Between a moving contact stem and a fixed terminal, this link must carry 630 A, and 20 kA for 4 s, while the stem moves 9 mm away from the terminal at each of 10,000 operations, or 12 mm once the contacts are worn. Measured from the centre of the stem's end, a 40 mm wide clamp face lies at 0 and reaches 31 mm down, with two M6 screws 24 mm below the axis and 26 mm apart; the terminal's 60 mm round face looks at it from 79 mm away, with one M10 bolt 20 mm above the axis. A 38 mm nut and a spring of nearly that diameter fill the axis between them, the insulating floor is 52 mm below it, and the yearly need is 3,000.

The spring fills the straight way between the two faces, so the link hangs below it as a U.

- Section: 40 x 8 mm, 320 mm², or 2.0 A/mm² at 630 A.
- Foils: a solid bar of that thickness would resist the stem. Forty foils of 0.2 mm, free to slide on each other, are 40² = 1,600 times softer in bending. They are press-welded and silvered only at the ends, where they are bolted.
- Free length: the stem's end is welded down to its bend, but the terminal's end only from its top down to 8 mm above the axis, just past the bolt's 23 mm washer. Were it welded down to the bend too, the innermost foil would have 43 + 31.4 = 74.4 mm between the welds, which 12 mm of travel takes 63 + 12 = 75 mm apart: it would tear. The 39 mm of leg left free there leans out and follows the stem.
- Depth: the lower run lies between 41 and 49 mm below the axis. That clears the spring by about 22 mm and the floor by 3 mm.
- Bends: 10 mm inside radius. The stem's leg then stays flat down to 31 mm, the whole reach of the clamp's face.
- Stem's end: it stops 14 mm below the axis and is hollowed to a 20 mm radius, which leaves 1 mm round the nut.
- Terminal's end: it rises to 32 mm, past the M10 bolt.

CAD program (build123d, mm):

```python
"""Flexible link. A pack of copper foils, press-welded and silvered at both ends; the stem's axis is x, its end and the clamp's face on x = 0."""

from build123d import *

CLEAR = {3: 3.4, 4: 4.5, 5: 5.5, 6: 6.6, 8: 9, 10: 11, 12: 13.5, 16: 18}
STEM_END = -50
LINK_TERMINAL_X = -129
LINK_W = 40
LINK_T = 8
LINK_DROP = 45
LINK_BOLT = Vector(0, 20)
LINK_ENDS, LINK_SCREWS = (-14, 32), [Vector(s * 13, -24) for s in (1, -1)]  # the heights at which it ends, on the clamp and on the terminal
STEM_NUT_D = 38


def folded(points, t, radius, plane=Plane.XY):
    """Edge view of sheet whose middle runs through the points, with that inside radius at each bend."""
    points = [Vector(p) for p in points]
    ways = [(b - a).normalized() for a, b in zip(points, points[1:])]
    normals = [Vector(-w.Y, w.X) for w in ways]
    mitres = [normals[0], *((a + b) / (1 + a.dot(b)) for a, b in zip(normals, normals[1:])), normals[-1]]
    left, right = ([p + m * (side * t / 2) for p, m in zip(points, mitres)] for side in (1, -1))
    with BuildSketch(plane) as sketch:
        with BuildLine():
            Polyline(*right, *left[::-1], close=True)
        make_face()
        for k in range(1, len(points) - 1):
            inner, outer = (left, right) if ways[k - 1].cross(ways[k]).Z > 0 else (right, left)
            for corner, r in ((inner[k], radius), (outer[k], radius + t)):
                fillet(sketch.vertices().sort_by_distance(corner)[0], r)
    return sketch.sketch


def discs(d, points=((0, 0),), plane=Plane.XY):
    with BuildSketch(plane) as sketch:
        with Locations(*points):
            Circle(d / 2)
    return sketch.sketch


def pierce(sketch):
    extrude(sketch, 1000, both=True, mode=Mode.SUBTRACT)


def drill(d, points=((0, 0),), plane=Plane.XY, depth=None):
    """Holes square to the plane: through, or so deep along its normal."""
    if depth is None:
        pierce(discs(d, points, plane))
    else:
        extrude(discs(d, points, plane), depth, mode=Mode.SUBTRACT)


stem, terminal = -LINK_T / 2, LINK_TERMINAL_X - STEM_END + LINK_T / 2
with BuildPart() as link:
    extrude(folded([(stem, LINK_ENDS[0]), (stem, -LINK_DROP), (terminal, -LINK_DROP), (terminal, LINK_ENDS[1])], LINK_T, 10, Plane.XZ), LINK_W / 2, both=True)
    drill(STEM_NUT_D + 2, plane=Plane.YZ, depth=-LINK_T)
    drill(CLEAR[6], LINK_SCREWS, Plane.YZ, -LINK_T)
    drill(CLEAR[10], [LINK_BOLT], Plane.YZ.offset(terminal - LINK_T / 2), LINK_T)

result = link.part
```
